- Job: carries the drive from a motor's pinion to the centre gear that swings a robot arm.
- Datum: the gear's axis, and the top of the fixed boss under it as height 0.
- Pinion: module 2, 25 teeth, 84 mm from the axis, teeth from -2 to 22 mm.
- Centre gear: module 2, 85 teeth, 144 mm away on the opposite side, teeth from 0 to 20 mm.
- It runs on two ball bearings, 20 x 32 x 7, at 0 to 7 and 13 to 20 mm. Their inner rings stand still.
- Play at the pitch line: 0.08 mm with the pinion, whose teeth are thinned by 0.04, and 0.12 with the centre gear, thinned by 0.08.
- Tooth force 1,120 N at peak, both ways; about 1,700 rpm.
- Greased, closed room: walls 67 mm from the axis, floor at -16, roof at 29 mm.
- 800 a year.

The centre distances leave one tooth count: 84 mm at module 2 means 84 teeth in the pair, so 59 here, and 59 + 85 gives the 144 mm. The tip circle is 122 mm, which clears the walls by 6 mm.

The face is 20 mm wide, as on the centre gear. The pinion overlaps it by 2 mm at each side. At 1,120 N the flanks see about 600 MPa, so tempered 42CrMo4 serves without further quenching, and the hobbed flanks aren't distorted afterwards. Each tooth is thinned by 0.04 mm, which gives both plays.

The blank is turned from bar, hobbed, and ground in the bore. The outer rings turn under a load that stands still, so they would creep if loose. Their seats are 31.98 mm, 0.02 under the ring. A 29 mm rib, 6 mm wide, gives each bearing a shoulder.

The model, in CadQuery:

```python
"""Idler gear."""

import math
import cadquery as cq

HOUSED = {22: 21.99, 32: 31.98, 65: 64.97}


class Gear:
    def __init__(self, module, teeth, width, backlash=0.04):
        self.module = module
        self.teeth = teeth
        self.width = width
        self.backlash = backlash  # comes off each tooth

    @property
    def r(self):
        return self.module * self.teeth / 2

    @property
    def tip(self):
        return self.r + self.module


IDLER = Gear(2, 59, 20)


def polar(r, angle):
    return r * math.cos(math.radians(angle)), r * math.sin(math.radians(angle))


def half_tooth(gear, r, at):
    """Half the angle, in radians, that an involute tooth of 20 degrees fills at radius at."""
    involute = lambda q: math.tan(a := math.acos(min(r * math.cos(math.radians(20)) / q, 1))) - a
    return (math.pi * gear.module / 2 - gear.backlash) / (2 * r) + involute(r) - involute(at)


def hob(gear):
    """The tooth gaps to cut from the blank, from z = 0 up. A tooth looks along +X."""
    root, step = gear.r - 1.25 * gear.module, 360 / gear.teeth
    flank = lambda q, side: polar(q, step / 2 + side * (step / 2 - math.degrees(half_tooth(gear, gear.r, q))))
    gap = (
        cq.Workplane("XY")
        .moveTo(*flank(root, 1))
        .threePointArc(flank(gear.r, 1), flank(gear.tip + 0.2, 1))
        .lineTo(*flank(gear.tip + 0.2, -1))
        .threePointArc(flank(gear.r, -1), flank(root, -1))
        .close()
        .extrude(gear.width)
        .val()
    )
    gaps = [gap.rotate(cq.Vector(0, 0, 0), cq.Vector(0, 0, 1), k * step) for k in range(gear.teeth)]
    return cq.Workplane(obj=cq.Compound.makeCompound(gaps))


wheel = (
    cq.Workplane("XY")
    .circle(IDLER.tip)
    .circle(29 / 2)
    .extrude(IDLER.width)
    .cut(cq.Workplane("XY").circle(HOUSED[32] / 2).extrude(7))
    .cut(cq.Workplane("XY").workplane(offset=13).circle(HOUSED[32] / 2).extrude(IDLER.width - 13))
    .faces("<Z or >Z")
    .edges()
    .chamfer(0.5)
    .cut(hob(IDLER))
)

result = wheel
```
